Four air tubes, Ø6 outside, run down a hollow shaft with an 18 mm bore. The shaft turns a full turn each way, while a holder at its upper end stands still, and the tubes have to take that as twist. One grommet in the holder and one at the shaft's lower end must hold them so that they neither slide nor spin: 300 a year.

At both ends it sits in a round pocket, Ø21 and 4 mm deep. The floor has a Ø17 hole for the tubes. A lid closes the pocket flush once the grommet is in, with an opening of 17 to 18 mm. The tubes carry -1 to 8 bar. The lower end may see splashes and a little grease.

The pocket and its lid can do the gripping, so the grommet needs no fastener. I cut it from 5 mm NBR, which stands grease. The lid presses its rim down to 4 mm, a fifth of its height. Lid and floor bear only outside their openings, on a ring 1.5 to 2 mm wide. Since the pocket's wall stops that rubber spreading outward, it moves inward and closes on the tubes, and what finds no room there bulges into the openings.

It starts slightly tight everywhere: Ø21.4 in the Ø21 pocket, so it stays in place before the lid goes on, and 5.7 mm holes for 6 mm tubes.

The four holes lie on a 10 mm circle. The tubes then reach out to 8 mm radius, inside the shaft's 9, with about 1 mm between neighbours. Between the holes 1.4 mm of rubber is left, and 2.85 mm outside them. A flat part like this is laser-cut from sheet and needs no mould.

The model, in FreeCAD:

```python
"""Tube grommet. One at each end of the hollow shaft, between which the tubes twist. Squeezed in its pocket, it closes on them."""

import math

import FreeCAD as App
import Part
from FreeCAD import Vector

GROMMET_T = 5
TUBE_D = 6
TUBE_PCD, TUBE_GRIP = 10, 0.3  # each hole is so much smaller than its tube
GROMMET_D = 21
GROMMET_PRESS = 0.4


def polar(r, angle):
    return r * math.cos(math.radians(angle)), r * math.sin(math.radians(angle))


def circle_of(pcd, count, start=0):
    """Places on a bolt circle."""
    return [polar(pcd / 2, start + 360 * k / count) for k in range(count)]


TUBE_HOLES = circle_of(TUBE_PCD, 4, 45)

grommet = Part.makeCylinder((GROMMET_D + GROMMET_PRESS) / 2, GROMMET_T)
for x, y in TUBE_HOLES:
    grommet = grommet.cut(Part.makeCylinder((TUBE_D - TUBE_GRIP) / 2, GROMMET_T, Vector(x, y, 0)))

result = grommet
Part.show(result)
```
